To close the left side of a quadcopter's electronics bay against knocks, 4,000 panels a year are needed that lift out once the top plate and the camera cage at the nose are off. With x from the mid-plane, y from the centre (nose toward -y) and z from the ground, slots of 2.3 × 4.4 mm, long along y, wait at (10, -49.5) in a plate at z 10, at (12, 31.3) and (12, 65.2) in one at z 19, and at those two places and (9.6, -38) in the top plate at z 41. Circuit boards reach x 17.5 within 21 mm of the centre up to z 24.3, and x 15.3 above z 28.7; a video transmitter reaches x 14.5 from y 34 to y 63, up to z 27.5; cooling air for them passes through the panel; the cage's rear edge runs up from (y -64, z 14.5) through (y -56, z 32) to y -54.5 from z 35.5 on; a tail housing's front edge leans from y 68.3 at z 19 to y 67.1 under the top plate; motor wires come in below z 26.2 within 21 mm of the centre; a USB plug with a 12.35 × 6.5 mm grip enters at (y 0, z 32); straps of 20 × 1.5 mm wrap the top plate at y 0 and y 49.5, where its edge is at x 15.3 and 14.5; a lit guide behind the front must show through; and propellers sweep 65 mm round (86, ±72.5).

The panel must take knocks and come out without tools of its own, so it is moulded polycarbonate, held only by six tabs between the plates. The tabs are 1.9 mm thick in 2.3 mm slots. The upper edge stays 0.2 mm below the top plate, so the plate clamps on its posts and not on the panel.

The inner skin is the outer one moved 1.6 mm sideways, which gives an even wall in that direction. Beside the upper board the outside lies at x 18.2, so the inside clears it by 1.3 mm. The lower board reaches further out than the inside, but ends 2.7 mm below the panel's edge, which is at z 27 there.

The lower edge rises to z 27 over the motor wires, with two hoods bulging over them. At the centre the upper edge drops to z 38.5 and leaves 2.5 mm for the first strap. A scoop further back leaves 1.6 mm beside the plate for the second. The USB port is 12.6 × 6.8 mm, and five windows at the front show the light.

The model, in CadQuery:

```python
"""Side panel left. In the frame's coordinates."""

import cadquery as cq

PLATE_T, ARM_T, TOP_T, BAY_H = 3, 6, 2, 22
Z_BOTTOM = 7
Z_ARM = Z_BOTTOM + PLATE_T
Z_MIDDLE = Z_ARM + ARM_T
Z_DECK = Z_MIDDLE + PLATE_T
Z_TOP = Z_DECK + BAY_H
Z_ROOF = Z_TOP + TOP_T
TAB = (1.9, 2.4, 1.5)
TABS, FRONT_TAB, NOSE_TAB = [(12, 31.3), (12, 65.2)], (9.6, -38), (10, -49.5)
PANEL_WALL = 1.6
PANEL_PLAY = 0.2
PANEL_PLAN = [(-80, 17), (-57, 17), (-50, 12.8), (-33, 12.8), (-27.5, 17.2), (-23.5, 17.2), (-20, 18.2), (20, 18.2), (23.5, 16.9), (28, 16.9), (30.5, 15), (80, 15)]
HOOD_Z, USB_Z, PORT_W, PORT_H = 27, 32, 12.6, 6.8  # passes the 12.35 x 6.5 grip of a USB-C plug
PANEL_OUTLINE = [(-63.7, Z_ARM + 2 * PANEL_PLAY), (-31.3, Z_ARM + 2 * PANEL_PLAY), (-31.3, Z_DECK), (-21.7, Z_DECK), (-21.7, HOOD_Z), (21.7, HOOD_Z), (21.7, Z_DECK), (33.2, Z_DECK), (33.2, 28), (36, 31),
                 (61, 31), (63.7, 28), (63.7, Z_DECK), (67.8, Z_DECK), (66.7, Z_TOP - PANEL_PLAY), (12.5, Z_TOP - PANEL_PLAY), (10.5, 38.5), (-10.5, 38.5), (-12.5, Z_TOP - PANEL_PLAY),
                 (-54.2, Z_TOP - PANEL_PLAY), (-54.2, 35.4), (-55.7, 31.9), (-63.7, 14.4)]
PANEL_BULGES = [  # foot: x and outline; crown: x and outline
    (12.7, [(-68, 26), (-44, 29), (-40.5, 46), (-68, 46)], 16.9, [(-66, 35.5), (-47, 35.5), (-45, 44), (-66, 44)]),  # brow
    (14.9, [(33, 32), (64, 32), (64, 46), (33, 46)], 17.7, [(39, 37.5), (60, 37.5), (60, 44), (39, 44)]),  # scoop for a strap of 20 x 1.5
    (18.1, [(6.5, 22), (21, 22), (20, 32), (9, 32)], 22.3, [(11.5, 24), (15.5, 24), (15, 27), (13, 27)]),  # wire hoods
    (18.1, [(-21, 22), (-6.5, 22), (-9, 32), (-20, 32)], 22.3, [(-15.5, 24), (-11.5, 24), (-13, 27), (-15, 27)]),
    (12.7, [(-46, 6), (-36, 6), (-35.5, 12.7), (-40, 16.4), (-45, 16.4), (-48.3, 11)], 13.6, [(-45, 7), (-37, 7), (-36.7, 12.3), (-40.4, 15.3), (-44.4, 15.3), (-47, 11)]),  # boss
]
LIGHT_WINDOWS = [
    [(-59.5, 17.3), (-56.3, 15.5), (-53.8, 15.8), (-52, 20.3), (-58.3, 19.8)],
    [(-50.5, 23.8), (-48.5, 22.8), (-46.5, 26.8), (-44.3, 26.8), (-40.3, 33.4), (-41.6, 34), (-44.8, 29.2), (-47.7, 29.2)],
    [(-44.8, 17), (-40, 17), (-35.3, 13.2), (-34.4, 14.4), (-39.5, 18.5), (-44.3, 18.5)],
    [(-34.3, 28), (-30.3, 28), (-30.3, 29.5), (-34.3, 29.5)],
    [(-34.3, 31), (-30.3, 31), (-30.3, 32.5), (-34.3, 32.5)],
]
PANEL_VENTS = [[(10.5, 34), (14, 34), (17, 32.5), (17.6, 33.7), (14.3, 35.3), (10.5, 35.3)], [(-10.5, 34), (-14, 34), (-17, 32.5), (-17.6, 33.7), (-14.3, 35.3), (-10.5, 35.3)],
               [(37, 36.3), (39, 34.7), (43, 34.7), (43, 36), (39.5, 36), (37.8, 37.3)]]


def side(x):
    """The side view's plane at x: its sketches are in (y, z)."""
    return cq.Workplane("YZ", origin=(x, 0, 0))


def panel_form():
    """All that lies inboard of the left panel's outer skin."""
    plan = [(x, y) for y, x in PANEL_PLAN] + [(0, PANEL_PLAN[-1][0]), (0, PANEL_PLAN[0][0])]
    form = cq.Workplane("XY").polyline(plan).close().extrude(Z_ROOF + 12)
    for foot_x, foot, crown_x, crown in PANEL_BULGES:
        bulge = (
            side(foot_x)
            .polyline(foot).close()
            .workplane(offset=crown_x - foot_x)
            .polyline(crown).close()
            .loft(ruled=True)
        )
        form = form.union(bulge)
    return form


def panel_lugs():
    """Place, the height of the panel's edge there, and the way into the plate."""
    return [(NOSE_TAB, PANEL_OUTLINE[0][1], -1)] + [(tab, Z_DECK, -1) for tab in TABS] + [(tab, Z_TOP - PANEL_PLAY, 1) for tab in TABS + [FRONT_TAB]]


panel = side(5).polyline(PANEL_OUTLINE).close().extrude(20)
for window in LIGHT_WINDOWS + PANEL_VENTS:
    panel = panel.cut(side(5).polyline(window).close().extrude(20))
panel = panel.cut(side(5).center(0, USB_Z).rect(PORT_W, PORT_H).extrude(20).edges("|X").fillet(1.5))

form = panel_form()
panel = panel.intersect(form).cut(form.translate((-PANEL_WALL, 0, 0)))

for (x, y), z, way in panel_lugs():
    panel = panel.union(cq.Workplane("XY", origin=(x, y, z)).box(TAB[0], TAB[1], 2 * TAB[2]))
    panel = panel.union(cq.Workplane("XY", origin=(x + TAB[0] / 2, y, z - way * TAB[2] / 2)).box(*TAB))

result = panel
```
